The dry equipment room of a solar boat needs its cover. Heights are from the ledge round the opening, plan positions from the opening's centre.

The opening is 256 × 530 mm, long side fore and aft. The cover lies in a recess of 306 × 580 mm with 37 mm corners. Sixteen threaded M4 stops rise 2.7 mm above the ledge: at ±144 mm across by ±50, ±150 and ±250 along, and at ±50 across by ±281 along. Their threads are 6.5 mm deep; the screws are M4 × 10 with 0.8 mm washers. A foam seal 4 mm thick is stuck underneath, between opening and stops.

The solar panel's underside is at 10.7 mm. It reaches 82 °C and rests on the cover through soft pads. Insulation 10 mm thick hangs below, and equipment starts 12 mm under the cover. A 19 mm membrane vent goes on top, 215 mm forward. IP67 is wanted, which is 10 kPa at 1 m. 50 a year.

Next to a panel at 82 °C many plastics go soft. Polycarbonate keeps its shape there and is tough, so I rout the cover from 4 mm sheet.

It measures 302 × 576 mm with 35 mm corners, 2 mm inside the recess all round. Resting on the stops, it squeezes the seal from 4 to 2.7 mm, however hard the screws are turned. The screws lie about 100 mm apart all the way round, which keeps the edge down between them. Their holes are 5 mm, for 0.5 mm of play each way, and each screw finds 5.2 mm of thread. A 6 mm hole under the vent lets the room breathe.

The top comes to 6.7 mm, leaving 4 mm for the pads under the panel.

Rain and wash are no trouble. A metre of water is: 10 kPa would bow the sheet by several millimetres even with its edges held, and it would come to rest on the equipment through the insulation. Whether the seal holds then has to be tested.

CAD program (CadQuery, mm):

```python
"""Lid. z = 0 is its underside, 2.7 mm above the ledge; the opening's centre is at x = 0, y = 15, and forward is -y."""

import cadquery as cq

WELL = (256, 530)
WELL_Y = 15
WELL_R = 12
LID_OUT, LID_T, LID_BOLT_OUT, LID_PITCH = 23, 4, 16, 100
BREATHER_Y = -200
BREATHER_HOLE = 6
CLEAR = {2.2: 2.4, 2.5: 2.7, 2.9: 3.2, 3: 3.4, 4: 4.5, 5: 5.5}


def both_sides(points):
    return [(side * x, y) for x, y in points for side in (1, -1)]


LID_X, LID_Y = (size / 2 + LID_BOLT_OUT for size in WELL)
SIDE_STRIPS, END_STRIPS = both_sides([(LID_X, WELL_Y + 2 * k * LID_PITCH) for k in (0, -1, 1)]), [(0, WELL_Y + end * LID_Y) for end in (-1, 1)]
LID_BOLTS = [(x, y + k * LID_PITCH / 2) for x, y in SIDE_STRIPS for k in (-1, 1)] + [(x + k * LID_PITCH / 2, y) for x, y in END_STRIPS for k in (-1, 1)]


lid = (
    cq.Workplane("XY", origin=(0, WELL_Y, 0))
    .rect(WELL[0] + 2 * LID_OUT, WELL[1] + 2 * LID_OUT)
    .extrude(LID_T)
    .edges("|Z")
    .fillet(WELL_R + LID_OUT)
    .faces(">Z")
    .workplane(origin=(0, 0, 0))
    .pushPoints(LID_BOLTS)
    .hole(CLEAR[4] + 0.5)
    .faces(">Z")
    .workplane(origin=(0, 0, 0))
    .pushPoints([(0, BREATHER_Y)])
    .hole(BREATHER_HOLE)
)

result = lid
```
